Two joints of a robot arm are driven by belts, and in each this piece holds the servo and lets a fitter tension the belt by moving the servo at least 1 mm either way; 600 are needed a year. From the servo's shaft, with forward meaning toward the driven pulley, the servo has a 60 mm square frame, a 50 mm pilot 3 mm high and four M4 threads on a 70 mm circle, and the arm offers M4 threads 5 mm behind and 22 mm ahead, 38 mm to each side. The heavier servo weighs 1.25 kg, overhangs 120 mm and pulls the belt with up to 135 N, 17 mm out from its mounting face. One of the two places is inside a round housing of 79.9 mm inner radius, whose centre lies 43.7 mm ahead of the shaft.

One plate can serve both joints, since the thread patterns agree. It is flat, so I laser cut it from 5052 sheet.

**Thickness:** 4 mm takes the whole 3 mm pilot, so the plate's far face stays flat. The load is light: the servo's overhang gives 1.25 × 9.81 × 0.06 = 0.7 N m, and the belt 135 × 0.017 = 2.3 N m.

**Adjustment:** four slots, 4.5 mm wide with 3 mm between end centres, let the servo move 1.5 mm each way.

**Outline:** 60 mm along the belt and 86 mm across, which leaves 2.75 mm of metal outside the slots. The round housing decides the rear corners. Left square, they would reach 85 mm from its centre and hit the wall. Cut back in two steps, they lie at 78 mm, and still clear it with the servo at the rear end of its slots.

The corners are rounded to 4 mm and the edges deburred.

The model, in build123d:

```python
"""Large motor plate."""

import math
from types import SimpleNamespace as Sizes
from build123d import *

DRIVE, IDLE = -1, 1
SIDES = (DRIVE, IDLE)
CLEAR = {3: 3.4, 4: 4.5, 5: 5.5, 6: 6.6}
FRAME_60 = dict(frame=60, corner=5, pilot=50, pilot_h=3, pcd=70, m=4, shaft=11, shaft_l=24)
SHOULDER_SERVO = Sizes(name="Shoulder servo", watts=200, **FRAME_60, stator=62, brake=28, driver=30, rear=False, sockets=((-7, "Mini-Fit 2x5"), (16, "Micro-Fit 2x4")), grams=(600, 180, 330, 140))
LARGE_PLATE = Sizes(t=4, half=((30, 43), (-12, 43), (-27.5, 31), (-30, 25.5)), corner=4, slots=[(u, s * 38) for u in (-5, 22) for s in SIDES], window=(66, 62))
SLOT_TRAVEL = 3


def polar(r, angle, centre=(0, 0)):
    return centre[0] + r * math.cos(math.radians(angle)), centre[1] + r * math.sin(math.radians(angle))


def circle_of(d, count, start=0, centre=(0, 0)):
    return [polar(d / 2, start + 360 * k / count, centre) for k in range(count)]


def punch(d, points):
    with Locations(*points):
        Circle(d / 2, mode=Mode.SUBTRACT)


plate = LARGE_PLATE
servo = SHOULDER_SERVO

with BuildPart() as part:
    with BuildSketch() as face:
        Polygon(*plate.half, *((u, -v) for u, v in plate.half[::-1]), align=None)
        fillet(face.vertices(), plate.corner)
        punch(servo.pilot + 0.3, [(0, 0)])
        punch(CLEAR[servo.m], circle_of(servo.pcd, 4, 45))
        with Locations(*plate.slots):
            SlotCenterToCenter(SLOT_TRAVEL, CLEAR[servo.m], mode=Mode.SUBTRACT)
    extrude(amount=plate.t)

result = part.part
```
